We need a rear cover for the torso of a serving robot, 25 a year. It closes against a front cover on the vertical plane through the shoulder axis. All places are from the middle of that axis. Levers inside, up to 91 mm to each side, reach 66 mm behind it. The shoulder bosses have grooves of 111.4 mm diameter, 146.7 to 150.2 mm to each side. The neck's M5 screws enter the frame's top plate, 77 mm up, at 22 mm behind and 24 mm to each side. The neck's tube, 42 mm across, rises through the covers in the middle, and its collar lies on them 99 mm up. The waist column, 150 mm wide, with corner radii of 18 mm and its back 45 mm behind, has M4 threads in its flanks 12 mm behind and 179 mm down, and its own cover ends 147 mm down. Guests pass close behind the robot and may push it with 100 N; the inside must stay hidden.

The levers set the depth: the back bulges to 85 mm behind the axis, and with a 2.5 mm wall, where it curves in towards the flanks, they keep about 12 mm free. The cover is printed in PA12 powder and painted, as the small number justifies no mould and the inside needs posts in several directions.

The shoulder ends are half rings, 3 mm thick, which drop into the bosses' grooves and trap them. Two 12 mm columns rest on the top plate, so the neck's screws hold the upper edge. Below, two posts meet the waist's flanks, and their M4 screws sit in 8 mm wells.

The lower edge rises in an arch, 168 mm wide at its foot, with its top 155 mm below the axis. The waist's cover ends 8 mm higher than that, so it closes the level view through the arch but for a small gap at each foot. But it stands about 28 mm ahead of the arch's top edge: with a plain edge, a child who looks up by more than 16 degrees would see the inside, and a small hand could reach up towards the moving levers. So a lip, 2.5 to 3 mm thick, runs along the arch from foot to foot and reaches forward to 1 mm from the waist's cover. A small web under each end of the lip closes the gap at the foot, also to 1 mm.

The model, in CadQuery:

```python
"""Back shell. The origin is on the floor; the middle of the shoulder axis lies at x = 0, y = 10, z = 1025, with y rearward and z up."""

import math
import cadquery as cq

SHOULDER_Y = 10
SHOULDER_Z = 1025
WAIST = (150, 110)  # width, depth
WAIST_R = 18
SIDE_Z = (885, 1096)  # from, to
TOP_T = 6
SHELL = 2.5  # wall of the sintered shells
TORSO = [(830, 92, -60, 72, 3.6, 4.5, 0), (846, 101, -67, 82, 3.3, 4.5, 0), (880, 109, -72, 87, 3.1, 4.5, 0), (912, 114, -74, 90, 3.1, 4.5, 2),
         (945, 120, -77, 92, 3.2, 4.5, 16), (978, 124, -80, 93, 3.3, 4.5, 24), (1020, 129, -80, 95, 3.5, 4.5, 16), (1060, 134, -77, 95, 3.6, 4.5, 5),
         (1090, 133, -71, 91, 3.4, 4, 0), (1110, 118, -65, 85, 2.8, 3, 0), (1120, 93, -62, 82, 2.3, 2.4, 0), (1124, 71, -60, 80, 2, 2, 0)]
BUST_X = 46
BUST_SPREAD = 40
ARCH = (84, 870)  # in the back: half width, top
LIP = (89, 873)  # outside of the lip along the arch: half width, top
LIP_GAP = 1  # to the waist's cover
TORSO_SCREW_Z = 846
TORSO_SCREW_Y = 22
STUB_R = 79  # shoulder
STUB_X = 150
STUB_BORE = 112
NECK_TUBE = 42
NECK_SCREWS = [(-24, 22), (24, 22)]
CLEAR = {3: 3.4, 4: 4.5, 5: 5.5, 6: 6.6, 8: 9}
SIDES = (1, -1)
TOP_Z = SIDE_Z[1] + TOP_T


def sin(angle):
    return math.sin(math.radians(angle))


def cos(angle):
    return math.cos(math.radians(angle))


def side_pegs(y, z, d, start, length):
    """A peg on each side, from x = start outward."""
    return (
        cq.Workplane("YZ", origin=(start, y, z))
        .circle(d / 2)
        .extrude(length)
        .mirror("YZ", union=True)
    )


def neck_pegs(d):
    return (
        cq.Workplane("XY", origin=(0, SHOULDER_Y, TOP_Z))
        .pushPoints(NECK_SCREWS)
        .circle(d / 2)
        .extrude(30)
    )


def shoulder(r, half_length):
    """A cylinder on the shoulder axis."""
    return (
        cq.Workplane("YZ", origin=(-half_length, SHOULDER_Y, SHOULDER_Z))
        .circle(r)
        .extrude(2 * half_length)
    )


def rounded(x, y, radius, z, height):
    return (
        cq.Workplane("XY", origin=(0, 0, z))
        .box(x, y, height, centered=(True, True, False))
        .edges("|Z")
        .fillet(radius)
    )


def even(rows, count):
    """Rows at even steps, on curves through the given ones that never overshoot them."""
    steps = [math.hypot(b[0] - a[0], max(abs(v - u) for u, v in zip(a[1:4], b[1:4]))) for a, b in zip(rows, rows[1:])]
    rates = [[(v - u) / h for u, v in zip(a, b)] for a, b, h in zip(rows, rows[1:], steps)]
    slopes = [rates[0], *([2 * p * q / (p + q) if p * q > 0 else 0 for p, q in zip(a, b)] for a, b in zip(rates, rates[1:])), rates[-1]]
    result = []
    for i in range(count):
        s, k = i * sum(steps) / (count - 1), 0
        while k < len(steps) - 1 and s > steps[k]:
            s, k = s - steps[k], k + 1
        t, h = s / steps[k], steps[k]
        result.append([(1 + 2 * t) * (1 - t) ** 2 * a + t * (1 - t) ** 2 * h * p + t * t * (3 - 2 * t) * b + t * t * (t - 1) * h * q
                       for a, b, p, q in zip(rows[k], rows[k + 1], slopes[k], slopes[k + 1])])
    return result


def section(place, half, low, high, full_low, full_high, bust, count=36):
    """A closed curve between an ellipse (fullness 2) and a rectangle, with the bust on its low side."""
    points = []
    for k in range(count):
        c, s = sin(360 * k / count), cos(360 * k / count)
        n = full_high if s > 0 else full_low
        r = (abs(c) ** n + abs(s) ** n) ** (-1 / n)
        swell = bust * min(s, 0) ** 2 * sum(math.exp(-((half * r * c - side * BUST_X) / BUST_SPREAD) ** 2) for side in SIDES)
        points.append(cq.Vector(half * r * c, (low + high) / 2 + (high - low) / 2 * r * s - swell, place))
    return cq.Wire.assembleEdges([cq.Edge.makeSpline(points, periodic=True, parameters=list(range(count + 1)))])


def sculpted(rows, count, wall=0):
    """The body lofted through the rows along z; with a wall, the room inside it."""
    rows = even(rows, count)
    if wall:
        near = [(rows[max(k - 1, 0)], rows[min(k + 1, count - 1)]) for k in range(count)]
        step = [[wall * math.hypot(1, (b[i] - a[i]) / (b[0] - a[0])) for i in (1, 2, 3)] for a, b in near]
        rows = [(r[0], r[1] - d[0], r[2] + d[1], r[3] - d[2], *r[4:]) for r, d in zip(rows, step) if r[1] - d[0] > 8]
    return cq.Workplane(obj=cq.Solid.makeLoft([section(*r) for r in rows]))


def arch(half, top, y):
    """An arch in the back, from the plane at y rearward."""
    middle = (bottom + top) / 2 + 7
    return (
        cq.Workplane("XZ", origin=(0, y, 0))
        .spline([(-half, bottom - 1), (-half / 2, middle), (0, top), (half / 2, middle), (half, bottom - 1)])
        .close()
        .extrude(-80)
    )


bottom, top = TORSO[0][0], TORSO[-1][0]
arch_y = WAIST[1] / 2 - 10

# still solid; the arch is cut out of it below, and leaves a web at each foot
lip = arch(*LIP, arch_y - SHELL).cut(
    rounded(WAIST[0] + 2 * LIP_GAP, WAIST[1] + 2 * LIP_GAP, WAIST_R + LIP_GAP, bottom - 2, 60)
)

room = (
    sculpted(TORSO, 24, SHELL)
    .intersect(
        cq.Workplane("XY", origin=(0, 0, bottom + SHELL))
        .box(400, 400, top - bottom - 2 * SHELL, centered=(True, True, False))
    )
    .union(shoulder(STUB_R - 4, STUB_X - 3))
    .cut(neck_pegs(12))
    .cut(side_pegs(TORSO_SCREW_Y, TORSO_SCREW_Z, 13, WAIST[0] / 2, 40))
    .cut(lip)
)

stub = shoulder(STUB_R, STUB_X).edges("%CIRCLE").fillet(6)

shell = (
    sculpted(TORSO, 24)
    .union(stub)
    .cut(room)
    .cut(side_pegs(SHOULDER_Y, SHOULDER_Z, STUB_BORE, STUB_X - 5, 6))
    .cut(rounded(WAIST[0] + 1, WAIST[1] + 1, WAIST_R, bottom - 1, 2 * SHELL))
    .cut(arch(*ARCH, arch_y))
    .cut(cq.Workplane("XY", origin=(0, SHOULDER_Y, top + 1)).circle((NECK_TUBE + 1) / 2).extrude(-10))
    .cut(neck_pegs(CLEAR[5] + 0.5))
    .cut(side_pegs(TORSO_SCREW_Y, TORSO_SCREW_Z, CLEAR[4], WAIST[0] / 2, 40))
    .cut(side_pegs(TORSO_SCREW_Y, TORSO_SCREW_Z, 8, WAIST[0] / 2 + 4, 40))
)

# the half behind the shoulder axis
back = cq.Workplane("XY", origin=(0, SHOULDER_Y + 0.15, bottom - 10)).box(
    400, 200, top - bottom + 20, centered=(True, False, False)
)

result = shell.intersect(back)
```
